- Two of these in each pipetting head carry the push of a descending bar down to the plate that strips off the used tips; 400 a year.
- Heights are from that plate's top face, with the plate at rest. The plate has a blind M3 thread, 7 mm deep.
- Above it the rod passes a 4.5 mm bore up to 52 mm, then a plastic guide plate with a 4.2 mm bore, from 52 to 56 mm.
- A coil spring, 4.6 mm inside and 5.6 mm outside, stands on the guide plate and lifts the rod. Its upper end must be held at 72 mm.
- The bar works at 82 mm and above, and 3 mm lower for the last drop. Only below 79 mm may it move the rod.
- Stroke: 7 mm down. Load: 40 N down, and a few newtons up from the spring.
- The rod must slide freely, without lubrication.

The rod must stand exactly 79 mm above the plate, so that the bar can expel the last drop without pushing it down: at the end of that stroke the two just meet. A shoulder at the M3 thread sets this length and also takes the push. It bears 40 N on a ring of 5.5 mm², or about 7 MPa.

I turn it from 4 mm bright bar in 303 stainless, which machines well and needs no coating. The drawn surface slides in the 4.2 mm plastic guide and clears the spring by 0.3 mm all round.

A 3.2 mm groove just at 72 mm takes a standard clip, which is the spring's upper seat. The clip is added after the rod has been passed up through its bores; a solid collar couldn't get through. A 1.5 mm cross hole near the top takes a pin for tightening the thread, and the top edge is chamfered to enter the bores.

The model, in FreeCAD:

```python
"""Push rod."""

import math
import FreeCAD as App
import Part
from FreeCAD import Vector

ARM_T = 10
BLOCK_H = 52
SEAL_T = 4
BAR_Z = 82
STROKE = 25
BLOW_OUT = 3
EJECT = 7
PISTON_RANGE = (-BLOW_OUT - EJECT, STROKE)
SEAL_TOP = BLOCK_H + SEAL_T
SPACER_L = BAR_Z + PISTON_RANGE[0] - SEAL_TOP
Y = Vector(0, 1, 0)


COARSE = {3: 0.5, 4: 0.7, 5: 0.8, 6: 1, 8: 1.25}
STUDS = {  # turned pieces with a threaded end: its size, its length along z, and what it screws into
    "Piston": (3, 6, "Piston bar"), "Push rod": (3, -6, "Ejector"), "Guide post": (5, -8, "Cylinder block"), "Nozzle": (4, 6, "Cylinder block"),
    "Pivot pin": (6, -ARM_T, "Door arm"), "Lever pin": (6, -ARM_T, "Door arm"), "Anchor pin": (6, -11, "Anchor nut"), "Idler pin": (5, -11, "Idler nut"),
}


def turn(*points):
    """Revolves (diameter, z) points about z."""
    profile = [Vector(d / 2, 0, z) for d, z in points]
    face = Part.Face(Part.makePolygon(profile + profile[:1]))
    return face.revolve(Vector(0, 0, 0), Vector(0, 0, 1), 360)


def stud(name):
    """Profile of a threaded end from its shoulder at z = 0, with relief and chamfer."""
    m, length, _ = STUDS[name]
    way, root, relief = math.copysign(1, length), round(m - 1.4 * COARSE[m], 1), 1 if m < 4 else 1.5
    return [(root, 0), (root, way * relief), (m, way * relief), (m, length - way * 0.5), (m - 1, length), (0, length)]


def tommy_hole(z, d=3):
    """Takes the bar by which a round piece is tightened."""
    return Part.makeCylinder(d / 2, 12, Vector(0, 6, z), -Y)


top, groove = BAR_Z - BLOW_OUT, SEAL_TOP + SPACER_L - 0.05
rod = turn((0, top), (3.4, top), (4, top - 0.3), (4, 0), *stud("Push rod"))
rod = rod.cut(turn((3.2, groove), (5, groove), (5, groove + 0.65), (3.2, groove + 0.65)))  # DIN 6799
rod = rod.cut(tommy_hole(top - 3, 1.5))

result = rod
Part.show(result)
```
